A robot speaks to passers-by through a mouth in its plastic face, and this part fills that mouth, lets the sound out and keeps fingers off the speaker. The face's wall is 2.5 mm thick and curved across its width to an outside radius of 520 mm about an upright axis; taking its front at the mouth's centre as datum, the opening is 156 x 84 mm with 34 mm corners, and a weatherproof 66 mm speaker ends 21 mm behind. It is fitted from behind, stands in rain and sun, carries no load but a poking hand, and is made 60 times a year.

It should look like one surface with the face, so its front follows the same 520 mm radius and fills the opening with a 0.3 mm gap all round. That curve, a step and 72 holes are simple to print and too much tooling for 60 pieces, hence black-dyed PA12 powder.

Behind the wall it widens by 3.8 mm on every side, to 3.5 mm past the opening's edge, into a rim about 2 mm thick, which gives the adhesive a ledge and keeps the grille from being pushed out forwards. In the middle it is 4.5 mm thick, stiff enough for a hand, and leaves 16.5 mm to the speaker.

The holes are 3.2 mm across at 9 mm pitch, in 12 columns and 6 rows. No finger passes them, and together they open about 580 mm².

The model, in CadQuery:

```python
"""Grille. x runs across the face, y up and z forward; the origin is 58 behind the face's front at the mouth's centre."""

import cadquery as cq

FACE_H = 322
FACE_D = 58
FACE_BULGE = 520
FACE_WALL = 2.5
MOUTH_W = 156
MOUTH_H = 84
MOUTH_CORNER = 34


def bulge(depth):
    """All that lies behind the face's curved front, or a surface that much inside it."""
    return (
        cq.Workplane("XZ", origin=(0, 0, FACE_D - FACE_BULGE))
        .circle(FACE_BULGE - depth)
        .extrude(FACE_H, both=True)
    )


def face_insert(width, height, corner):
    """Fills a window of the shell and is bonded behind it by a flange."""

    def layer(grow, outer, inner):
        return (
            cq.Workplane("XY")
            .rect(width + 2 * grow, height + 2 * grow)
            .extrude(FACE_D + 1)
            .edges("|Z")
            .fillet(corner + grow)
            .intersect(bulge(outer))
            .cut(bulge(inner))
        )

    plug = layer(-0.3, 0, FACE_WALL + 2)
    flange = layer(3.5, FACE_WALL + 0.05, FACE_WALL + 2)
    return plug.union(flange)


def make_grille():
    holes = cq.Workplane("XY").rarray(9, 9, 12, 6).circle(1.6).extrude(FACE_D + 1)
    return face_insert(MOUTH_W, MOUTH_H, MOUTH_CORNER).cut(holes)


result = make_grille()
```
